The turning axis of a robot head is driven by a NEMA 17 stepper through a toothed belt. Design the plate that carries the motor above the spindle.

The datum is the spindle's axis: x right, y back, z up. Four posts with M3 threads end at z = 64, at x = ±26, y = ±15. The spindle's end is at z = 63. The motor stands on the plate, shaft down, nominally at y = 30.3. Its face is 42 mm square, with a 22 mm pilot and M3 threads at ±15.5 mm.

The belt is endless, so the motor must shift at least 1 mm each way along y. At peak it pulls the motor towards the spindle with about 100 N. At y = 45 to 53 stands a wall with an opening 52 mm wide, which motor and plate may enter; stay in front of y = 54. In front the cover leaves x = ±35 at y = -22. We build 200 a year.

Flat plate is enough, since posts and motor meet it on parallel faces. I laser-cut it from 3 mm DC01 steel, tumble the edges and zinc-plate it.

Belt tension comes from moving the whole plate. The four post holes are slots, 3.4 mm wide with 2.4 mm of play along y, so the motor shifts 1.2 mm each way. The screws go in from above, where a key can reach them after the belt is on. The motor's own holes stay round: 22.3 mm for the pilot and 3.4 mm for its screws.

Over the posts the plate is 62 mm wide. Behind y = 30 it narrows to 42 mm, the motor's width, and enters the opening with 5 mm free on each side. Its rear edge is at y = 51.5, or 52.7 when drawn fully back, which still keeps the limit.

The underside clears the spindle by 1 mm.

The model, in build123d:

```python
"""R motor plate."""

from build123d import *

CUT = Mode.SUBTRACT
RIGHT = (1, 0, 0)
BACK = (0, 1, 0)
UP = (0, 0, 1)
DOWN = (0, 0, -1)


def spot(way, at):
    """A place on a face; its z points out of the face."""
    return Plane(at, x_dir=BACK if abs(way[0]) > 0.5 else RIGHT, z_dir=way).location


def grid(way, xs, ys, zs):
    """Places on a face at every combination of the coordinates."""
    xs, ys, zs = (v if isinstance(v, (tuple, list, range)) else [v] for v in (xs, ys, zs))
    return [spot(way, (x, y, z)) for x in xs for y in ys for z in zs]


def pair(half, middle=0):
    return (middle - half, middle + half)


def sunk(places, depth):
    return [at * Pos(0, 0, -depth) for at in places]


def on(frames, places):
    return [frame * at for frame in (frames if isinstance(frames, list) else [frames]) for at in places]


CLEAR = {2.5: 2.9, 3: 3.4, 4: 4.5, 5: 5.5, 6: 6.6, 8: 9}
SPACER_L = 28
RETAINER_T = 2
BRACKET_T = 3
NEMA17 = grid(UP, pair(15.5), pair(15.5), 0)
HOUSING_W = 62
HOUSING_Z = (4, 34)
R_SPACERS, R_PLATE_Z = grid(UP, pair(26), pair(15), HOUSING_Z[1]), HOUSING_Z[1] + RETAINER_T + SPACER_L
R_MOTOR_AT = spot(DOWN, (0, 30.3, R_PLATE_Z + BRACKET_T))
R_TAKE_UP = 2.4


def boss(d, z0, z1, places=(Location(),), mode=Mode.ADD):
    with Locations(*sunk(places, -(z0 + z1) / 2)):
        Cylinder(d / 2, abs(z1 - z0), mode=mode)


def drilled(places, d, depth):
    boss(d, -depth, 0, places, CUT)


def slotted(places, d, play, depth, angle=0):
    with BuildSketch(*(Plane(at) for at in places)) as slots:
        SlotOverall(d + play, d, rotation=angle)
    extrude(slots.sketch, -depth, mode=CUT)


def outline(plane, corners):
    """A polygon; a third number at a corner is its radius."""
    if sum(a[0] * b[1] - a[1] * b[0] for a, b in zip(corners, [*corners[1:], corners[0]])) < 0:
        corners = corners[::-1]
    with BuildSketch(plane) as sketch:
        Polygon(*(c[:2] for c in corners), align=None)
        for corner in corners:
            if len(corner) > 2 and corner[2]:
                fillet(sketch.vertices().sort_by_distance(corner[:2])[0], corner[2])
    return sketch.sketch


def mirrored(half):
    return half + [(-c[0], *c[1:]) for c in reversed(half)]


def prism(axis, span, corners, mode=Mode.ADD):
    """An outline in (y, z), (x, z) or (x, y), extruded along the third axis."""
    plane = {"x": Plane.YZ.offset(min(span)), "y": Plane.XZ.offset(-max(span)), "z": Plane.XY.offset(min(span))}[axis]
    extrude(outline(plane, corners), max(span) - min(span), dir=plane.z_dir, mode=mode)


with BuildPart() as p:
    prism("z", (R_PLATE_Z, R_PLATE_Z + BRACKET_T), mirrored([(HOUSING_W / 2, -22, 5), (HOUSING_W / 2, 30), (21, 40), (21, 51.5, 2)]))
    slotted(sunk(R_SPACERS, HOUSING_Z[1] - R_PLATE_Z - BRACKET_T), CLEAR[3], R_TAKE_UP, BRACKET_T, 90)  # the plate slides to tension the belt
    drilled(sunk([R_MOTOR_AT], -BRACKET_T), 22.3, BRACKET_T)
    drilled(sunk(on(R_MOTOR_AT, NEMA17), -BRACKET_T), CLEAR[3], BRACKET_T)

result = p.part
```
